People should see from any side what a driverless vehicle is about to do, so a lit band runs round its body. Your piece is the front half; the same piece, turned round, makes the rear half. That makes 800 a year.

The body's plan is 550 wide and 740 long with 100 mm corners; take its centre as datum, y forward. The band fills a height of 15 between a deck below and a sheet-metal shroud above, and its face is flush with the body. The edge of the lifting cap comes down to 1 mm above the band. M3 screws pass down through it from shroud to deck at (±40, 352), (±257, 70) and (±257, 252). The light comes from a flexible self-adhesive LED strip, 10 high and 2 thick, whose leads enter from inside at the middle of the right flank; at the middle of the left one, short wires join it to the rear half's strip. It should glow evenly, without bright dots. Indoors, with temperature swings of about 20 degrees.

Opal acrylic scatters the light and comes as sheet. Cast sheet of 15 mm may be 1.9 mm thicker or thinner, which could lift the band into the cap or leave only 0.6 under the groove. So the piece starts as 20 mm sheet: a router faces it to 15 and cuts the groove, and a laser cuts the outline. A moulding this large would need a costly tool for 800 pieces.

The groove is 5 wide and 12.5 deep from above. The strip sticks to its inner wall and shines out across 3 mm of air and 8 mm of opal, and that distance blurs the dots. A floor of 2.5 ties the two walls together.

The inner wall is 10.5 wide and carries the screw holes. Acrylic grows by about 0.00007 × 550 × 20 = 0.8 mm across the body, so the holes are 5 mm for M3 screws, and each half stops 0.2 short of the middle. The outer face lies 0.5 inside the body's outline. At each end the inner wall stops 2 mm from the middle, which lets the leads in on the right and makes room for the joining wires on the left; the opening of 4 passes the 3 mm lead. The strips stop where that wall stops, so the opening is kept small: with 6 mm on each side, 12 mm at the middle of each flank would have no light behind it and look dim. The 4 mm without light is little more than a third of the 11 between strip and outer face, so it blurs as the dots do.

The part in build123d (millimetres):

```python
"""Light band. One of two halves. The strip sticks to the groove's inner wall and shines out through the outer one."""

from build123d import *

WIDTH = 550
LENGTH = 740
CORNER = 100
LIGHT_H = 15
LIGHT_W = 24
GROOVE_INSET, GROOVE_W, GROOVE_DEPTH, LED_END = 8.5, 5, 12.5, 2  # the strips' groove


def four(x, y):
    return [(x, y), (-x, y), (-x, -y), (x, -y)]


SHROUD_SCREW_IN = 18
SHROUD_TAB_X, SHROUD_TAB_Y = 40, (70, 252)
SHROUD_SCREWS = four(SHROUD_TAB_X, LENGTH / 2 - SHROUD_SCREW_IN) + [spot for y in SHROUD_TAB_Y for spot in four(WIDTH / 2 - SHROUD_SCREW_IN, y)]
UP = (0, 0, 1)
DOWN = (0, 0, -1)
BASE = (Align.CENTER, Align.CENTER, Align.MIN)


def outline(inset):
    """The body's plan, drawn in by inset."""
    with BuildSketch() as plan:
        RectangleRounded(WIDTH - 2 * inset, LENGTH - 2 * inset, CORNER - inset)
    return plan.sketch


def band(inset, width):
    with BuildSketch() as plan:
        add(outline(inset))
        add(outline(inset + width), mode=Mode.SUBTRACT)
    return plan.sketch


def front_half(inset, width, gap):
    with BuildSketch() as plan:
        add(band(inset, width))
        with Locations((0, gap)):
            Rectangle(WIDTH, LENGTH, align=(Align.CENTER, Align.MIN), mode=Mode.INTERSECT)
    return plan.sketch


inner = GROOVE_INSET + GROOVE_W
with BuildPart() as light:
    extrude(front_half(0.5, LIGHT_W - 0.5, 0.2), LIGHT_H, dir=UP)
    extrude(band(GROOVE_INSET, GROOVE_W).moved(Pos(0, 0, LIGHT_H)), GROOVE_DEPTH, dir=DOWN, mode=Mode.SUBTRACT)
    Box(WIDTH - 2 * inner, 2 * LED_END, LIGHT_H, align=BASE, mode=Mode.SUBTRACT)  # lets the leads in
    with Locations(*[(x, y) for x, y in SHROUD_SCREWS if y > 0]):
        Hole(5 / 2)

result = light.part
```
